- Joins a camera robot's arm to its carriage frame.
- Datum: the arm's upright axis, x = y = 0.
- Above: the arm's foot, 470 by 430, flat. Eight M20 × 45 bolts, 25 under their heads, at (±205, ±142) and (±142, ±185). Two 12 mm dowels at (212, −60) and (−60, 200).
- Below: a ground frame, 550 by 560, with a 266 square opening centred at y = 80. M12 threads at (±190, ±95) and (±190, ±190); 12 mm dowel holes at (−190, 0) and (190, 20). The M20 bolts must not reach it.
- Loads: 4.9 kN·m about the axis, and an estimated 14 kN·m of tipping.
- Room: the hood leaves 500 by 510 clear.
- 25 a year.

The M20 bolts set the thickness. They reach 20 into the plate, one diameter of thread, and 24 keeps their ends 4 above the frame. S235 plate of 25 is laser-cut and ground on both faces to get there, since the arm's foot and the frame both need a flat seat.

The arm's foot covers the M12 screws, so their heads sink into counterbores 13 deep. That leaves 11 of plate under each head.

Dowels pass the turning torque: 4.9 kN·m over two at about 190 is 12.9 kN each, or 114 MPa of shear in a 12 mm pin. Tipping pulls the outermost M12 screw with up to about 17 kN, under its preload.

The outline is 496 square, just inside the hood's edge. A 260 mm hole in the middle takes out 10 kg. Dowel holes are reamed in the same jig that serves the arm's foot.

The model, in CadQuery:

```python
"""Mounting plate."""

import cadquery as cq

CLEAR = {3: 3.4, 4: 4.5, 5: 5.5, 6: 6.6, 8: 9, 10: 11, 12: 13.5, 16: 17.5, 20: 22}
SKIM = 0.5  # ground off each face
EDGE_BREAK = 0.5
MOUNT_HALF = 248
MOUNT_T = 25 - 2 * SKIM
MOUNT_SCREWS = [(sx * x, sy * y) for x, y in ((190, 95), (190, 190)) for sx in (-1, 1) for sy in (-1, 1)]
MOUNT_DOWELS = [(-190, 0), (190, 20)]  # they pass the torque of axis 1 to the frame
BASE_BOLTS = [(sx * x, sy * y) for x, y in ((205, 142), (142, 185)) for sx in (-1, 1) for sy in (-1, 1)]
BASE_DOWELS = [(212, -60), (-60, 200)]  # unevenly set, so that the base goes on one way

plate = (
    cq.Workplane("XY")
    .box(2 * MOUNT_HALF, 2 * MOUNT_HALF, MOUNT_T, centered=(True, True, False))
    .edges("|Z")
    .fillet(20)
    .faces(">Z")
    .workplane(origin=(0, 0, 0))
    .hole(260)
    .faces("|Z")
    .edges()
    .chamfer(EDGE_BREAK)
)

result = (
    plate.faces(">Z")
    .workplane(origin=(0, 0, 0))
    .pushPoints(BASE_BOLTS)
    .hole(20)
    .pushPoints(BASE_DOWELS + MOUNT_DOWELS)
    .hole(12)
    .pushPoints(MOUNT_SCREWS)
    .cboreHole(CLEAR[12], 20, 13)
)
```
